- A shelf in the tail of a foam-bodied drone. It holds the satellite receiver with its compass.
- Receiver: 60 x 60 x 17 mm, 54 g, flat underside, stuck down. Its centre is the datum.
- The body closes round the shelf from left and right. Each half has a groove 2.2 mm high. The groove's bottom lies 53 mm from the centre line at 25 mm behind the datum, and 60 mm at 25 mm ahead; the groove ends at those two stations.
- Load: 6 g on the receiver, about 3.2 N.
- Nothing magnetic may be used here, and weight this far aft upsets the balance.
- Needed: 2,000 a year.

A compass shelf must be free of iron, stiff and light. Birch plywood, 2 mm thick, is all three, fits the 2.2 mm groove with room for glue, and is laser cut without tooling.

The outline is a trapezium 50 mm long, 106 mm wide at the rear and 120 mm at the front, to fill the grooves. The receiver overhangs it by 5 mm at each end, which does no harm.

A window of 30 x 84 mm with 6 mm corners removes about 44% of the sheet. Two cross strips 10 mm wide remain, and the receiver is stuck to both. Each carries half the load over about 105 mm: 1.6 N x 105 / 4 = 42 N mm, or 6 MPa in a 10 x 2 mm strip. That is far below what plywood bears.

The model, in build123d:

```python
"""Rear floor. x runs forward and y to the left from a point on the centre line, 418 mm ahead of the receiver's centre; z runs up from the shelf's underside."""

from build123d import *

PLY = 2
REAR_FLOOR = [(-443, 53), (-393, 60)]
COMPASS_X = -418


def corners(a0, a1, b0, b1):
    return [(a0, b0), (a1, b0), (a1, b1), (a0, b1)]


def mirrored(half):
    return half + [(x, -y) for x, y in half[::-1]]


def outline(points, r=0.0, grow=0.0):
    """A polygon, moved outward by grow, with its corners rounded."""
    p = [Vector(q) for q in points]
    if sum(a.cross(b).Z for a, b in zip(p, p[1:] + p[:1])) < 0:
        p.reverse()
    out = [(b - a).normalized().cross(Vector(0, 0, 1)) for a, b in zip(p, p[1:] + p[:1])]
    face = Face(Wire.make_polygon([q + (out[k - 1] + out[k]) * (grow / (1 + out[k - 1].dot(out[k]))) for k, q in enumerate(p)]))
    return face.fillet_2d(r + grow, face.vertices()) if r else face


def window(a0, a1, b0, b1, r=0.0):
    return outline(corners(a0, a1, b0, b1), r)


thick = PLY
faces = [outline(mirrored(REAR_FLOOR))]
cuts = [window(COMPASS_X - 15, COMPASS_X + 15, -42, 42, 6)]
holes = ()

with BuildPart() as piece:
    with BuildSketch():
        add(faces)
        if cuts:
            add(cuts, mode=Mode.SUBTRACT)
        for x, y, d in holes:
            with Locations((x, y)):
                Circle(d / 2, mode=Mode.SUBTRACT)
    extrude(amount=thick, dir=(0, 0, 1))

result = piece.part
```
